We need the part on top of the bedside robot that is both its push button and the shade of its lamp. Heights run up from the lamp board's top face, on the switch's centre line.

- The hat's deck lies from 3.9 to 5.7 mm. Its round hole, 37.5 mm across with a 0.3 mm lead-in below, guides the button and must keep it from coming out.
- A silicone return pad stands on the board. At rest its shoulder, 6.8 mm across, is at 5.4 mm, with a plug 5.1 mm across and 1.8 mm high above it.
- Three assembly pins, 2.4 mm thick, stand on a radius of 21.4 mm. Two of the hat's hooks hang from the deck on opposite sides, their inner faces 19.9 mm from the centre line.
- The stroke is 1 mm and ends on the board, which is 40 mm across with two flats 37.4 mm apart.

It must survive a 100 N slap. LEDs on the board should not show as spots. Assemblers shouldn't have to turn it to a mark. Top at most 35 mm up; 20,000 a year.

The part has to spread light, slide and take a slap, so I mould it in opal polycarbonate. It is round all through and fits at any angle.

A half ball of 18.4 mm radius sits on a skirt with 1 degree of draft, which leaves about 0.2 mm of play all round in the deck's hole. A flange 39.2 mm across stays under the deck and stops the dome upward. The skirt's edge stands 1 mm above the board, so it ends the stroke itself: 100 N on about 350 mm² of ring is 0.3 MPa, and the switch is spared.

The pad needs a seat in the middle, 24 mm below the crown's inner face. A solid stem would leave a sink mark on top. I use a tube instead, with a 4.7 mm bore that squeezes the pad's plug. Its wall is 1.0 mm at the end and 1.4 mm at the root, against 2.2 mm for the dome. The gate sits on the flange, out of sight.

The part in CadQuery (millimetres):

```python
"""Dome. Round all through, it may stand turned any way.

The z axis is the switch's centre line; the lamp board's top face is at z = 46.8.
"""

from math import cos, radians, sin, tan
import cadquery as cq

DRAFT = 0.7
RIB_DRAFT = 0.5
SLOPE, RIB_SLOPE = tan(radians(DRAFT)), tan(radians(RIB_DRAFT))
NOTCH_Z = 45.6
DECK_Z = 50.7
DOME_R = 18.4
DOME_TOP = 78
SKIRT_DRAFT = 1
DOME_WALL = 2.2
TRAVEL = 1
FLANGE_R = 19.6
STEM_D = 6.7
STEM_BORE = 4.7
LAMP_T = 1.2
PAD_H = 5.8
PAD_PRELOAD = 0.4
LAMP_TOP = NOTCH_Z + LAMP_T


def peg(d, height):
    """A drafted peg that hangs under z = 0, where it has this diameter."""
    return (
        cq.Workplane("XZ")
        .polyline([(0, 0), (d / 2, 0), (d / 2 + height * SLOPE, -height), (0, -height)])
        .close()
        .revolve(360, (0, 0), (0, 1))
    )


def dome_body(wall):
    """A half ball on a drafted skirt, so far inside the dome's skin."""
    r, centre, low = DOME_R - wall, DOME_TOP - DOME_R, LAMP_TOP + TRAVEL
    start, middle = radians(SKIRT_DRAFT), radians((SKIRT_DRAFT + 90) / 2)
    x, z = r * cos(start), centre + r * sin(start)
    return (
        cq.Workplane("XZ")
        .moveTo(0, low)
        .lineTo(x + (z - low) * tan(radians(SKIRT_DRAFT)), low)
        .lineTo(x, z)
        .threePointArc((r * cos(middle), centre + r * sin(middle)), (0, centre + r))
        .close()
        .revolve(360, (0, 0), (0, 1))
    )


shoulder, root, low = LAMP_TOP + PAD_H - PAD_PRELOAD, DOME_TOP - DOME_WALL + 0.4, LAMP_TOP + TRAVEL
grow = (root - shoulder) * RIB_SLOPE

# the stem is a thin tube, which leaves no sink on the crown
stem = (
    cq.Workplane("XZ")
    .polyline([
        (STEM_BORE / 2, shoulder),
        (STEM_D / 2, shoulder),
        (STEM_D / 2 + grow, root),
        (STEM_BORE / 2 - grow, root),
    ])
    .close()
    .revolve(360, (0, 0), (0, 1))
)

dome = (
    dome_body(0)
    .union(peg(2 * FLANGE_R, DECK_Z - low).translate((0, 0, DECK_Z)))  # a flange under the hat's deck
    .cut(dome_body(DOME_WALL))
    .union(stem)
)

result = dome
```
